Anyone about to open this mains-powered pump controller must first read that it can hold a dangerous charge for two minutes after the pump has stopped and the plug is out. The warning goes on the rear wall, among the connectors.
- Printed artwork: 58 × 20 mm.
- Surface: flat, zinc-plated steel.
- Room, from the wall's lower left corner seen from behind: x 115 to 211.5 mm, between two air grilles, and z 3 to 48 mm, between the floor's bend and a mains outlet.
- Exhaust air beside it reaches about 50 °C.
- The wall is wiped with alcohol. Print and edges must last as long as the unit.
- Quantity: 500 a year.

The label has to stay flat and legible through years of warm air and wiping. PET film stands both alcohol and 50 °C, and it takes print well.

I make it 64 × 26 mm, which leaves a bare border of 3 mm all round the 58 × 20 mm artwork. A small error between print and cut then doesn't trim the text. The free field is 96.5 × 45 mm, so the label covers no vent and needn't run onto the floor's bend, where it would lift.

The corners have a 1 mm radius, because a sharp corner is the first place that a cloth catches and peels. The film is 0.2 mm thick.

The outline is plain and is cut by laser, so 500 a year need no cutting die.

The model, in build123d:

```python
"""Warning label."""

from build123d import *

FILM = 0.2
LABELS = {"Warning label": (166.5, 16.5, 64, 26, 1), "Type label": (351.5, 112, 38, 12.5, 1.5), "Serial label": (351, 103, 26.5, 4.5, 0.5)}


def on_rear(x, z, y=0):
    return Location((x, y, z), (90, 0, 0))


def make_label(name):
    with BuildPart() as label:
        with BuildSketch():
            RectangleRounded(*LABELS[name][2:])
        extrude(amount=FILM)
    return label.part


warning_label, type_label, serial_label = [on_rear(*size[:2]) * make_label(name) for name, size in LABELS.items()]

result = warning_label
```
